The waste tank of a cleaning robot works under 15 kPa of suction. Its flat lid is taken off for rinsing after each shift, and this seal lies between the two.

- Datum: centre of the tank's mouth, on its flat top.
- Mouth: 100 × 266 mm, corner radius 15 mm.
- The top is flat to 69 mm either side of the centre, across the mouth's short way.
- Lid: flat, 138 × 322 mm, of 8 mm acrylic.
- Two thumb screws hold it, on the long centreline 146 mm from the centre. They enter nuts whose round heads, 11 mm across, stand 3.5 mm above the tank and carry the lid.
- A basket hangs in the mouth by wings that rest on the rim. They are 112 mm across the short way and 2 mm thick.
- Dirty water and detergent; the tank top is a rough moulding.
- 1,500 a year.

Light clamping and a rough tank top call for a soft seal. Closed-cell EPDM foam follows the unevenness and doesn't soak up dirty water. As a flat ring it is cut on a steel-rule die.

The sheet is 5 mm thick. The nut heads stop the lid at 3.5 mm, so beside them the foam is squeezed by 30% however hard somebody turns the screws. Between them the lid bends. Foam squeezed that far pushes back with some 0.05 N/mm², or 0.05 × 2 × 10.5 = 1 N per mm of length. Over the 292 mm between the screws that alone would bow the lid up by 5 × 1 × 292⁴ / (384 × 3000 × 5890) = 5 mm, so midway the foam is hardly squeezed while the blower stands still.

Suction adds 0.015 × 115 × 272 = 470 N on the lid, or 1.7 N per mm, which outweighs the foam and closes the seal. The heads don't limit that squeeze midway: the foam there carries up to 1.7 / 21 = 0.08 N/mm² and gives way by some 40 to 50%. The lid then stands 2.5 to 3 mm above the tank, still clear of the basket's wings.

The ring is 136 × 320 mm outside, just inside the lid's edge. Its opening is 115 × 272 mm, so the basket's wings lie within it with 1.5 mm to spare at each end and don't lift the seal. That leaves a band 10.5 mm wide along the long sides.

At the ends the band is 24 mm wide, since it has to surround the nut heads. They pass through 11.5 mm holes, which also locate the ring.

The part in CadQuery (millimetres):

```python
"""Tank gasket."""

import cadquery as cq

MOUTH_L = 100
MOUTH_W = 266
LATCH_Y = 146
LATCHES = [(0, -LATCH_Y), (0, LATCH_Y)]
GASKET_T = 5

pocket = (
    cq.Workplane("XY")
    .box(MOUTH_L + 15, MOUTH_W + 6, GASKET_T, centered=(True, True, False))
    .edges("|Z")
    .fillet(15)
)

result = (
    cq.Workplane("XY")
    .box(MOUTH_L + 36, MOUTH_W + 54, GASKET_T, centered=(True, True, False))
    .edges("|Z")
    .fillet(25)
    .cut(pocket)
    .cut(cq.Workplane("XY").pushPoints(LATCHES).circle(11.5 / 2).extrude(GASKET_T))
)
```
